- One of two legs that join a 66 kg wafer load port to its wheeled foot. We need 1,200 a year.
- Datum: the foot's pivot, a 10 mm pin across the leg.
- The port's frame has a flat front face 108 behind the pivot. It starts 34 above the pivot and runs on upwards, 16 thick.
- The foot takes the leg in a pocket 25.2 wide, from 32 ahead of the pivot to 32 behind it. The foot's wheels reach 36 below the pivot.
- The foot's cover is 24 above the pivot. Its window runs from 31.5 ahead to 26.5 behind.
- The foot must swing 12°, front up, and stop at both ends. It carries a 6 mm pin 17 below the pivot.
- It must lock at both ends with M8 screws. The foot has holes 16 ahead of and 16 behind the pivot.
- In transport the port leans forward 12°. Each leg then carries 325 N, on a line about 100 ahead of the pivot.

The pocket sets the thickness at 25, so the leg is a profile milled from aluminium plate and anodised. Pivot, slot and lock holes all run straight across it, which lets one leg serve either side.

An upright lies on the frame, and an arm reaches forward over the foot's cover, 2 above it. The arm is 25 deep. Its worst section is the knee, 73 behind the pivot, or 63 level distance in the lean. There 325 N × 163 mm = 53 N m, and on a 25 × 25 section that is about 20 MPa, low for 6061-T6.

The 6 mm pin runs in a short slot whose ends stop the swing. Two M8 threads match the foot's holes: the rear one with the foot flat, the front one, 3.3 higher than the pivot, with it tilted.

Two M6 screws hold the upright, the lower from the front and the upper from behind the frame.

The model, in OpenSCAD:

```openscad
// Leg. The origin is not the pivot: y = 0 is the middle of the frame's thickness, 116 behind the pivot,
// and z = 0 is 49 below it. The front is -y, and x = 0 is the middle of the leg.
// FOOT_PIVOT_Z is the pivot's height over the underside of the foot's wheels.

$fn = 96;
eps = 0.01;

FOOT_TILT = 12;
FRAME_FRONT = -8;
FRAME_BACK = 8;
LEG_T = 25;
LEG_TOP = 232;
LEG_KNEE = [-43, 100];
LEG_UNDER = 75;
LEG_FRONT = -140;
LEG_HEEL = -92;
LEG_CHAMFER = 0.4;
PIVOT = [-116, 49];  // y, z
FOOT_PIVOT_Z = 36;
PIVOT_D = 10;
TILT_ARM = 17;
TILT_PIN_D = 6;
LOCK_ARM = 16;
TILT_PIN_Z = FOOT_PIVOT_Z - TILT_ARM;
LOCK_Y = PIVOT[0] - LOCK_ARM;
FLAT_LOCK_Y = PIVOT[0] + LOCK_ARM;

// M6 screws
SCREW_D = 6;
PITCH = 1;
CLEARANCE = 6.6;
COUNTERBORE = 11;

SUNK_M6 = FRAME_BACK - 6.5;
LEG_SCREW_SEAT = [0, -26, 121];
LEG_SCREW_LENGTH = 30;
LEG_TOP_SCREW_SEAT = [0, SUNK_M6, 180];
LEG_TOP_SCREW_LENGTH = 20;
FOOT_LOCK_SCREW_D = 8;

half = LEG_T / 2;
low = PIVOT[1] - 12;
keel = PIVOT[1] - TILT_ARM - 7;

// The place (y, z) of a point of the tilted foot
function on_foot(y, z) =
    let (v = y - PIVOT[0], w = z - FOOT_PIVOT_Z)
    PIVOT + [v * cos(FOOT_TILT) + w * sin(FOOT_TILT),
             w * cos(FOOT_TILT) - v * sin(FOOT_TILT)];

tilt_pin = on_foot(PIVOT[0], TILT_PIN_Z);

function toward(angle) = [cos(angle), sin(angle)];

// Points through counterclockwise corners [u, v, radius], moved inwards by inset
function outline(corners, inset = 0) =
    let (n = len(corners))
    [for (i = [0 : n - 1])
        let (
            c = corners[i],
            before = corners[(i + n - 1) % n],
            after = corners[(i + 1) % n],
            start = atan2(c[1] - before[1], c[0] - before[0]) - 90,
            end = atan2(after[1] - c[1], after[0] - c[0]) - 90,
            turn = (end - start + 540) % 360 - 180,
            r = sign(turn) * c[2],
            middle = toward(start + turn / 2) / cos(turn / 2),
            steps = ceil($fn * abs(turn) / 360)
        )
        each c[2] == 0
            ? [[c[0], c[1]] - inset * middle]
            : [for (k = [0 : steps])
                [c[0], c[1]] - r * middle + (r - inset) * toward(start + turn * k / steps)]
    ];

// A plate along x, drawn in y, z, with chamfered rims
module chamfered_prism(corners, start, end, chamfer) {
    rings = [[start, chamfer], [start + chamfer, 0], [end - chamfer, 0], [end, chamfer]];
    n = len(outline(corners));
    points = [for (ring = rings) for (p = outline(corners, ring[1])) [ring[0], p[0], p[1]]];
    sides = [for (k = [0 : 2]) for (i = [0 : n - 1])
        let (j = (i + 1) % n, a = k * n, b = a + n)
        each [[a + i, b + i, b + j], [a + i, b + j, a + j]]];
    polyhedron(
        points = points,
        faces = concat(
            [[for (i = [0 : n - 1]) i]],
            [[for (i = [n - 1 : -1 : 0]) 3 * n + i]],
            sides
        ),
        convexity = 6
    );
}

// Cuts a sketch, drawn in y, z, through the leg
module cut_through() {
    translate([-half - eps, 0, 0])
        rotate([90, 0, 90])
            linear_extrude(LEG_T + 2 * eps)
                children();
}

module slot(length, width) {
    hull()
        for (s = [-1, 1])
            translate([s * (length - width) / 2, 0])
                circle(d = width);
}

// Clearance hole for a leg screw, counterbored from sink above the head's seat
module clear_leg_screw(sink) {
    translate(LEG_SCREW_SEAT) {
        translate([0, -eps, 0])
            rotate([-90, 0, 0])
                cylinder(d = CLEARANCE, h = LEG_SCREW_LENGTH + eps);
        rotate([90, 0, 0])
            cylinder(d = COUNTERBORE, h = sink);
    }
}

// Tapped hole for a leg top screw: two pitches past its tip and drilled two more
module tap_leg_top_screw() {
    translate(LEG_TOP_SCREW_SEAT)
        rotate([90, 0, 0]) {
            cylinder(d = SCREW_D, h = LEG_TOP_SCREW_LENGTH + 2 * PITCH);
            cylinder(d = SCREW_D - PITCH, h = LEG_TOP_SCREW_LENGTH + 4 * PITCH);
        }
}

module leg() {
    ends = [tilt_pin, [PIVOT[0], PIVOT[1] - TILT_ARM]];

    difference() {
        chamfered_prism([
            [FRAME_FRONT, LEG_TOP, 0],
            [FRAME_FRONT - 14, LEG_TOP, 8],
            [LEG_KNEE[0], LEG_KNEE[1], 6.5],
            [LEG_FRONT, LEG_KNEE[1], 22],
            [LEG_FRONT, low, 6],
            [PIVOT[0] - 12, keel, 6],
            [PIVOT[0] + 12, keel, 6],
            [LEG_HEEL, low, 6],
            [LEG_HEEL, LEG_UNDER, 5.5],
            [FRAME_FRONT, LEG_UNDER, 6]
        ], -half, half, LEG_CHAMFER);

        cut_through() {
            translate(PIVOT)
                circle(d = PIVOT_D + 0.1);

            translate((ends[0] + ends[1]) / 2)
                rotate(-FOOT_TILT / 2)
                    slot(norm(ends[0] - ends[1]) + TILT_PIN_D, TILT_PIN_D + 0.3);

            for (place = [on_foot(LOCK_Y, FOOT_PIVOT_Z), [FLAT_LOCK_Y, PIVOT[1]]])
                translate(place)
                    circle(d = FOOT_LOCK_SCREW_D);
        }

        clear_leg_screw(16);
        tap_leg_top_screw();
    }
}

leg();
```
